Suction for a window cleaning robot comes from this bladed wheel, which must build 5,000 Pa at 24,500 rpm, turning anticlockwise as seen from its back. Its back face is the datum: a knurled brass hub, 6 mm across, reaches from there 7 mm forward, the motor's 11 mm end face seats against the back, and a flat cover ring with a 26 mm eye lies 7.4 mm in front of it, with grooves 0.7 mm deep for the blades' edges, to be joined for good. The housing leaves a radius of 35 mm and 1.1 mm behind the back face; damp, filtered air flows through, and 60,000 are made yearly.

5,000 Pa at 24,500 rpm sets the diameter. At 66 mm the tip runs at 85 m/s, and the pressure is 0.58 of density times tip speed squared, which seven backward-curved blades can give. The wheel clears the housing by 2 mm.

Glass-filled nylon keeps its shape at speed: a spinning disc sees about 0.83 x 1,360 x 85² = 8 MPa. The wheel is moulded straight over the knurled hub, so the knurl keeps it from slipping and the bore sets the true running.

The back plate is 1.5 mm thick. The blades are 1.2 mm at the root, taper for release, and end in a 0.4 mm ridge that melts when the cover ring is welded on by ultrasound. Fourteen shallow pockets, 2.4 mm across at a radius of 29 mm, take putty for balancing. They lie on the back, out of the air's path.

CAD program (CadQuery, mm):

```python
"""Impeller. Its back is z = 0."""

import math
import cadquery as cq

RIB_DRAFT = 0.7
ROOT_R = 0.6
WELD_RIDGE = 0.4  # energy directors; welded pieces are drawn standing on them, before the weld closes the gap
IMPELLER_R = 33
EYE_R = 13
BLADES = 7
BLADE_Z = 35.4
IMPELLER_Z = 43.5
INSERT_D = 6
INSERT_L = 7
BALANCE_R, BALANCE_POCKETS, BALANCE_POCKET = 29, 14, (2.4, 0.6)  # for putty: the wheel is balanced to G6.3 on its own motor


def polar(radius, angle):
    return radius * math.cos(math.radians(angle)), radius * math.sin(math.radians(angle))


def slope(angle):
    return math.tan(math.radians(angle))


def blades(thickness, root, tip, draft):
    """Curved backward for an impeller that turns anticlockwise."""
    start = cq.Vector(*polar(EYE_R + 1.5, 0))
    middle = cq.Vector(*polar(23, -36))
    end = cq.Vector(*polar(IMPELLER_R - 1.6, -60))
    center = cq.Edge.makeThreePointArc(start, middle, end).arcCenter()
    radius = (end - center).Length
    angle = math.degrees((start - center).getAngle(end - center))
    wide = thickness / 2
    narrow = wide - abs(tip - root) * slope(draft)

    def section(point, left, right):
        """The blade's drafted section at a point of its arc, or one half of it."""
        outward = point - center
        plane = cq.Plane(origin=point, xDir=outward, normal=outward.cross(cq.Vector(0, 0, 1)))
        return (
            cq.Workplane(plane)
            .polyline([(left * wide, root), (right * wide, root), (right * narrow, tip), (left * narrow, tip)])
            .close()
        )

    # the curved length, then its two round ends
    blade = (
        section(end, -1, 1)
        .revolve(angle, (-radius, 0, 0), (-radius, 1, 0))
        .union(section(end, -1, 0).revolve(180, (0, 0, 0), (0, 1, 0)))
        .union(section(start, 0, 1).revolve(180, (0, 0, 0), (0, 1, 0)))
    )
    wheel = blade
    for k in range(1, BLADES):
        wheel = wheel.union(blade.rotate((0, 0, 0), (0, 0, 1), 360 * k / BLADES))
    return wheel


plate, tip = -1.5, BLADE_Z - IMPELLER_Z

impeller = (
    cq.Workplane("XZ")
    .polyline([
        (INSERT_D / 2, -INSERT_L),
        (INSERT_D / 2 + 1.4, -INSERT_L),
        (INSERT_D / 2 + 2.4, plate),
        (IMPELLER_R, plate),
        (IMPELLER_R, 0),
        (INSERT_D / 2, 0),
    ])
    .close()
    .revolve(360, (0, 0, 0), (0, 1, 0))
    .edges(cq.selectors.RadiusNthSelector(2))  # where the hub meets the plate
    .fillet(1)
)

impeller = (
    impeller.union(blades(1.2, plate + 0.5, tip + WELD_RIDGE, RIB_DRAFT))
    .edges()
    .filter(lambda e: abs(e.Center().z - plate) < 0.001 and math.hypot(e.Center().x, e.Center().y) > EYE_R)  # blade roots
    .fillet(ROOT_R)
)
impeller = impeller.union(blades(0.6, tip + WELD_RIDGE, tip, 30))

pockets = (
    cq.Workplane("XY")
    .polarArray(BALANCE_R, 0, 360, BALANCE_POCKETS)
    .circle(BALANCE_POCKET[0] / 2)
    .extrude(-BALANCE_POCKET[1])
)

result = impeller.cut(pockets)
```
